The drum round a robot's base is rolled from 3 mm steel sheet, 560 mm in inside diameter, and its two ends meet in an upright seam. Low down the seam is welded. Above that it is only a 1 mm gap, and we want a strap behind it that holds the two edges level and together.

Four M6 button screws, 10 mm long, come from outside through the drum. They sit 6° to either side of the seam, at heights of 392 and 432 mm above the floor. Nobody can hold a nut inside. A cable loop rolls past in there, so nothing may stand more than 10 mm in from the drum's wall. The free height is 350 to 470 mm. The strap carries no load beyond keeping the sheet round. 1,500 a year.

With no access for nuts, the strap itself has to hold the threads, and that sets its thickness. It is 6 mm of S235, which gives an M6 screw six turns. A 10 mm screw through the 3 mm drum fills the thread and stands out by 1 mm. That is 7 mm in from the wall, of the 10 allowed.

The blank is cut flat and rolled to an outside radius of 280 mm, the drum's inside. It then lies against both edges and pulls them to one curve as the screws tighten.

It spans 20°, or 98 mm along the wall, and is 80 mm high, from 372 to 452. That leaves about 20 mm of steel from every screw to the nearest edge. The four holes are tapped right through, square to the curve.

The model, in CadQuery:

```python
"""Seam strap."""

import math
import cadquery as cq


def polar(r, angle):
    return r * math.cos(math.radians(angle)), r * math.sin(math.radians(angle))


DRUM = 560


def on_drum(angle, z):
    return cq.Plane(origin=(*polar(DRUM / 2, angle), z), xDir=(0, 0, 1), normal=(*polar(1, angle), 0))


SEAM = 193
SEAM_SCREWS = [(SEAM + side * 6, z) for side in (-1, 1) for z in (392, 432)]
STRAP_THICK, STRAP_ANGLE, STRAP_LOW, STRAP_HIGH = 6, 20, 372, 452

inner, outer = DRUM / 2 - STRAP_THICK, DRUM / 2
start, end = SEAM - STRAP_ANGLE / 2, SEAM + STRAP_ANGLE / 2

strap = (
    cq.Workplane("XY", origin=(0, 0, STRAP_LOW))
    .moveTo(*polar(inner, start))
    .lineTo(*polar(outer, start))
    .threePointArc(polar(outer, SEAM), polar(outer, end))
    .lineTo(*polar(inner, end))
    .threePointArc(polar(inner, SEAM), polar(inner, start))
    .close()
    .extrude(STRAP_HIGH - STRAP_LOW)
)

for at in SEAM_SCREWS:
    strap = strap.cut(cq.Workplane(on_drum(*at)).circle(6 / 2).extrude(STRAP_THICK + 1, both=True))

result = strap
```
